Cooling air leaves our drone through five openings in the tail fairing, and fingers must not follow it back in to the high-current parts. I need a guard for all five, 30 a year.

Seen from behind, with heights from the ground and widths about the centre line: the upper opening is 114 mm wide at 619, 108 at 572 and 60 at 562. The lower one is 112 wide at 503 and 108 at 449. A slot 66 × 17 lies at 432. One opening on each side spans 82 to 126 mm from the centre at 557 and narrows to a sliver below 462. The fairing is 2.2 mm thick and curved both ways; the guard goes on its inner face, whose surface you'll get as a file. It comes away with the fairing, whose upper edge is at 625. A stiffening rib stands about 8 mm inward from the fairing's inner face at 565 to 568, on each side from 78 mm off the centre outwards. The blower moves 200 m³/h. Expect light rain and warm air.

One sheet behind all five openings is simpler to fit than five guards. It has to follow a double-curved wall, so I print it in PA12 powder as a 1.8 mm layer offset 0.1 mm from the fairing's inner face. That gap is the glue line.

The slots are 7 mm high seen from behind, with 5 mm bars between them, to keep fingers out. They open wider along the sloping wall, so the top ones are to be tried with a test finger. There are four behind each large opening, four on each side and one behind the low slot. Together they open about 7,300 mm² seen from behind. At 200 m³/h the air passes at 0.056 / 0.0073 = 7.6 m/s, which costs roughly 35 Pa, little for a blower.

The sheet reaches past the openings, by 4 mm above the upper one and at least 7 mm beside it, so solid borders remain for bonding. The top edge stops at 623 mm, below the fairing's edge. The side parts stop at 564 mm, 1 mm below the fairing's rib. The side openings' lower slivers need no guard, being only a few millimetres wide.

CAD program (build123d, mm):

```python
"""Vent grille. A dark finger guard behind the five outlets."""

import math
from bisect import bisect
from functools import cache
from itertools import accumulate
from build123d import *

Z = Vector(0, 0, 1)
BOND = 0.1  # glue line
SKIN = 1.5
HULL = [  # y, half width, belly, back, fullness above and below, height of the widest line
    (-690, 72, 712, 750, (4, 3), 732), (-630, 90, 686, 756, (5, 3.5), 726), (-550, 100, 655, 760, (5, 3.5), 716),
    (-460, 105, 618, 760, (5, 3.2), 697), (-380, 112, 560, 755, (4.2, 2.9), 663), (-300, 124, 492, 732, (3, 2.6), 615),
    (-230, 136, 428, 709, (2.8, 2.5), 565), (-160, 150, 366, 696, (2.7, 2.4), 522), (-100, 162, 328, 692, (2.6, 2.4), 495),
    (-40, 172, 303, 692, (2.6, 2.6), 475), (40, 182, 290, 692, (2.6, 2.8), 462), (160, 190, 279, 690, (2.5, 2.9), 450),
    (300, 194, 268, 677, (2.4, 2.9), 435), (450, 185, 256, 648, (2.3, 2.8), 425), (600, 162, 251, 611, (2.2, 2.6), 415),
    (680, 142, 256, 588, (2.2, 2.4), 410), (770, 112, 280, 546, (2.1, 2.2), 405), (900, 88, 303, 510, (2, 2), 403)]
HULL_ENDS = dict(start=(12, "flat"), end=(80, "dome"))
SILL = 570
MAIN_Y = -100
TAIL_Y = -390
UPPER_VENT = [(-57, 619), (57, 619), (54, 572), (30, 562), (-30, 562), (-54, 572)]  # outlets as seen from behind, x and z
LOWER_VENT = [(-56, 503), (56, 503), (54, 449), (-54, 449)]
SLOT_VENT_Z = 432
GRILLE_BAR, GRILLE_SLOT, GRILLE_T = 5, 7, 1.8
VENT_SKIN = 2.2  # the fairing is thicker for its openings
GRILLE_FRONT = [(-200, 410), (-280, 630)]  # its front edge, y and z
FAR = 2000


def hull_section(y, half, z0, z1, powers, mid):
    """The outline across the fuselage: two half superellipses that meet at the widest line."""
    edges = []
    for high, power in zip((z1 - mid, z0 - mid), powers):
        turns = [k * math.pi / 400 for k in range(401)]
        fine = [Vector(half * math.copysign(abs(math.cos(t)) ** (2 / power), math.cos(t)), y,
                       mid + high * (abs(math.sin(t)) ** (2 / power) if 0 < k < 400 else 0)) for k, t in enumerate(turns)]
        run = [0, *accumulate((b - a).length for a, b in zip(fine, fine[1:]))]
        spots = [(bisect(run, s := run[-1] * k / 12) - 1, s) for k in range(1, 12)]
        points = [fine[0], *(fine[i] + (fine[i + 1] - fine[i]) * ((s - run[i]) / (run[i + 1] - run[i])) for i, s in spots), fine[-1]]
        edges.append(Edge.make_spline(points, [Z * math.copysign(run[-1] / 12, way * high) for way in (1, -1)], parameters=list(range(13)),
                                      scale=False))
    return Wire(edges)


def rounded_end(row, depth, how):
    """Rows that close an end over depth, as a "dome" or "flat" with a round edge."""
    y, half, z0, z1, above, below, mid = row
    rows = []
    for f in (0.12, 0.2, 0.3, 0.4, 0.5, 0.6, 0.7, 0.8, 0.87, 0.93, 0.97, 0.99, 1):
        size, edge = (f, 0) if how == "dome" else (1, abs(depth) * (1 - f))
        rows.append((y + depth * (1 - math.sqrt(1 - f * f)), half * size - edge, mid + (z0 - mid) * size + edge, mid + (z1 - mid) * size - edge,
                     above, below, mid))
    return rows


def evenly(rows, count=44):
    """Rows at even steps, on curves that pass through the given ones without overshoot."""
    steps = [math.hypot(b[0] - a[0], max(abs(v - u) for u, v in zip(a[1:4], b[1:4]))) for a, b in zip(rows, rows[1:])]
    rates = [[(v - u) / h for u, v in zip(a, b)] for a, b, h in zip(rows, rows[1:], steps)]
    slopes = [rates[0], *([2 * p * q / (p + q) if p * q > 0 else 0 for p, q in zip(a, b)] for a, b in zip(rates, rates[1:])), rates[-1]]
    out = []
    for i in range(count):
        s, k = i * sum(steps) / (count - 1), 0
        while k < len(steps) - 1 and s > steps[k]:
            s, k = s - steps[k], k + 1
        t, h = s / steps[k], steps[k]
        out.append([(1 + 2 * t) * (1 - t) ** 2 * a + t * (1 - t) ** 2 * h * p + t * t * (3 - 2 * t) * b + t * t * (t - 1) * h * q
                    for a, b, p, q in zip(rows[k], rows[k + 1], slopes[k], slopes[k + 1])])
    return out


@cache
def hull(wall=0):
    """The fuselage as one solid, or the room that lies wall inside it."""
    rows = [(y, half, z0, z1, *powers, mid) for y, half, z0, z1, powers, mid in HULL]
    rows = evenly(rounded_end(rows[0], *HULL_ENDS["start"]) + rows[1:-1] + rounded_end(rows[-1], -HULL_ENDS["end"][0], HULL_ENDS["end"][1])[::-1])
    sections = []
    for k, (y, half, z0, z1, above, below, mid) in enumerate(rows):
        a, b = rows[max(k - 1, 0)], rows[min(k + 1, len(rows) - 1)]
        side, belly, back = (wall * min(math.hypot(1, (b[i] - a[i]) / (b[0] - a[0])), 2) for i in (1, 2, 3))
        end = {0: 1, len(rows) - 2: -0.6, len(rows) - 1: -1}.get(k, 0) * wall
        sections.append(hull_section(y + end, half - side, z0 + belly, z1 - back, (above, below), mid))
    return Solid.make_loft(sections)


@cache
def lining(thick, wall=SKIN):
    """A layer bonded to the inside of the skin."""
    return hull(wall + BOND).cut(hull(wall + BOND + thick))


bottom, top, step = SLOT_VENT_Z - 16, UPPER_VENT[0][1] + 4, GRILLE_BAR + GRILLE_SLOT
with BuildPart() as grille:
    with BuildSketch(Plane.XZ.offset(-MAIN_Y + 60)) as bars:
        edge = [(42, bottom), (88, 448), (135, 505), (135, SILL - 6), (68, SILL - 6), (64, top)]
        Polygon(*edge, *[(-x, z) for x, z in edge[::-1]], align=None)
        for z0, count, places in ((LOWER_VENT[-1][1] + 6, 4, [(0, 100)]), (UPPER_VENT[3][1] + 14, 4, [(0, 96)]), (SLOT_VENT_Z, 1, [(0, 54)]),
                                  (512, 4, [(98, 26), (-98, 26)])):
            for x, width in places:
                with Locations([(x, z0 + step * k) for k in range(count)]):
                    Rectangle(width, GRILLE_SLOT, mode=Mode.SUBTRACT)
    extrude(amount=FAR)
    with BuildSketch(Plane.YZ):
        Polygon(*GRILLE_FRONT, *[(TAIL_Y - 100, z) for y, z in GRILLE_FRONT[::-1]], align=None)
    extrude(amount=FAR, both=True, mode=Mode.INTERSECT)
    add(lining(GRILLE_T, VENT_SKIN), mode=Mode.INTERSECT)

result = grille.part
```
